Job: hang the left rear caster of an indoor robot from its chassis, and carry a circuit board above it. Coordinates are x from the centre plane, y rearward and height over the floor, in mm.

The chassis wall's outer face is x 60, with M4 threads at y 20, 58 and 96, 82 up. The caster has an M10 x 15 stem at (110, 92), trails by 19 and seats at 61 up. The board is 96 x 70, centred on (119, 39), with M3 fixings at ±43 and ±30 from its middle; its underside lies at 71.

A tyre runs ahead, x 99 to 139, with its rear edge at y -28. It throws water from mopped floors, which must not reach the board. A deck lies overhead at 133. At shelf height the outer cover's inside passes x 172 at y 72 and x 161 at y 112.

One caster may take 200 N over a sill. We build 1,000 a year.

Caster, board and spray guard can share one bent sheet. I cut it from 4 mm S235, fold it and zinc plate it against the damp.

A flange up the chassis wall takes three M4 screws. The shelf runs out to x 168 at caster height. With the caster turned outward, 200 N act 67 mm from the flange's middle, and the bend carries 13.4 N m. The stem stands 20 mm from the bend's rear end and 48 mm out from the flange's middle, so at 45° the load spreads over 20 + 48 = 68 mm of the bend's 108: 13,400/(68 x 4²/6) = 74 MPa, well below the yield of 235.

At the front a 65 mm wide wall folds up to 124, between tyre and board, and stops 9 mm under the deck. It spans x 95 to 160, but the board x 71 to 167, so with the wall alone slanting spray would pass its ends and wet the board's inner 24 mm and outer 7 mm. A 0.5 mm polyester film closes both gaps. It is glued to the wall's rear face after plating, and runs from x 62 to 170 and from 70 to 124 up. The model joins it to the steel in one solid, so leave it out of the sheet's flat pattern. Past the wall's two ends the film hangs down to 61, in front of the shelf's edge, or spray would pass under it to the board's underside. Keep it flat there, for the wheel's arm swings to within 1 mm of it. Three of the board's leads pass the film's inner end, each through a hole of its own size. A slit from the hole to the top edge lets the lead in with its plugs on. The rear outer corner is cut off by 40 mm, because a square corner at (168, 112) would hit the cover.

The caster's stem has a 10.5 mm hole. Four 4.2 mm holes take press-in standoffs, so the board's screws need no nuts underneath, where the caster swivels.

The model, in build123d:

```python
"""Left shelf. Carries a caster below and a board above, behind a splash wall."""

from build123d import *

SIDES = (1, -1)  # left, right; the robot drives toward -y
CLEAR = {2: 2.4, 3: 3.4, 4: 4.5, 5: 5.5, 6: 6.6, 10: 10.5}  # clearance holes of metric screws


def grid(across, along, x=0, y=0):
    return [(x + i * across / 2, y + j * along / 2) for i in SIDES for j in SIDES]


CASTER_X = 110
CASTER_Y = 92
CASTER_H = 61
SHEET = 4  # thickness
PAN_HALF = 60
SHELF_FRONT, SHELF_REAR, SHELF_OUT, SHELF_TOP, SHELF_CORNER = 4, 112, 168, 96, 40
SHELF_SCREWS = [(y, 82) for y in (20, 58, 96)]
SPLASH_X, SPLASH_W, SPLASH_TOP = 127.5, 65, 124  # the wall between tyre and board
FILM_X, FILM_W, FILM_LOW, FILM_T = 116, 108, 70, 0.5  # polyester film on the wall's rear face, wider than the board
FILM_GAP, FILM_SLIT = 0.5, 0.2  # beside the wall's bend; a knife's cut
FILM_LEADS = [(77, 94, 3.5), (83, 112, 2.5), (86, 106, 5)]  # x, height and diameter of the leads that pass it
BOARD_AT = (119, 39)
BOARD_HOLES = grid(86, 60)
STANDOFF_D = 4.2  # hole for an M3 clinch standoff


def level(z):
    return Plane.XY.offset(z)


def strip(t, *points):
    """The section of a sheet t thick along a centre line, bent to an inside radius of t."""
    points = [Vector(p) for p in points]
    normals = [(b - a).normalized().rotate(Axis.Z, 90) for a, b in zip(points, points[1:])]
    out = [(a + b) * (t / 2 / (1 + a.dot(b))) for a, b in zip(normals[:1] + normals, normals + normals[-1:])]
    section = Face(Wire.make_polygon([p - o for p, o in zip(points, out)] + [p + o for p, o in zip(points, out)][::-1]))
    for k in range(1, len(points) - 1):
        inward = out[k] if normals[k - 1].cross(normals[k]).Z > 0 else -out[k]
        for corner, radius in ((points[k] + inward, t), (points[k] - inward, 2 * t)):
            section = section.fillet_2d(radius, [section.vertices().sort_by_distance(corner)[0]])
    return section


def holes(plane, spots, d, depth):
    with BuildSketch(plane, mode=Mode.PRIVATE) as circles:
        with Locations(*spots):
            Circle(d / 2)
    extrude(circles.sketch, amount=depth, both=True, mode=Mode.SUBTRACT)


wall, shelf = PAN_HALF + SHEET / 2, CASTER_H + SHEET / 2
with BuildPart() as bracket:
    with BuildSketch(Plane.XZ.offset(-SHELF_REAR)):
        add(strip(SHEET, (wall, SHELF_TOP), (wall, shelf), (SHELF_OUT, shelf)))
    extrude(amount=SHELF_REAR - SHELF_FRONT)
    chamfer(bracket.edges().filter_by(Axis.Z).group_by(Axis.X)[-1].sort_by(Axis.Y)[-1], SHELF_CORNER)
    fillet(bracket.edges().filter_by(Axis.Z).filter_by(lambda e: e.center().X > CASTER_X), 3)
    with BuildSketch(Plane.YZ.offset(SPLASH_X)):
        add(strip(SHEET, (SHELF_FRONT + SHEET, shelf), (SHELF_FRONT - 1.5 * SHEET, shelf), (SHELF_FRONT - 1.5 * SHEET, SPLASH_TOP)))
    extrude(amount=SPLASH_W / 2, both=True)
    fillet(bracket.edges().filter_by(Axis.Y).group_by(Axis.Z)[-1], 5)
    holes(Plane.YZ.offset(wall), SHELF_SCREWS, CLEAR[4], SHEET)
    holes(level(shelf), [(CASTER_X, CASTER_Y)], CLEAR[10], SHEET)
    holes(level(shelf), [(BOARD_AT[0] + x, BOARD_AT[1] + y) for x, y in BOARD_HOLES], STANDOFF_D, SHEET)
    with BuildSketch(Plane.XZ.offset(SHEET - SHELF_FRONT - FILM_T)):  # the film, glued on after plating; not part of the steel blank
        with Locations((FILM_X, CASTER_H)):
            Rectangle(FILM_W, SPLASH_TOP - CASTER_H, align=(Align.CENTER, Align.MIN))
        with Locations((SPLASH_X, CASTER_H)):  # way for the wall's bend
            Rectangle(SPLASH_W + 2 * FILM_GAP, FILM_LOW - CASTER_H, align=(Align.CENTER, Align.MIN), mode=Mode.SUBTRACT)
        for x, z, d in FILM_LEADS:
            with Locations((x, z)):
                Circle(d / 2, mode=Mode.SUBTRACT)
                Rectangle(FILM_SLIT, SPLASH_TOP - z, align=(Align.CENTER, Align.MIN), mode=Mode.SUBTRACT)
    extrude(amount=FILM_T)

result = bracket.part
```
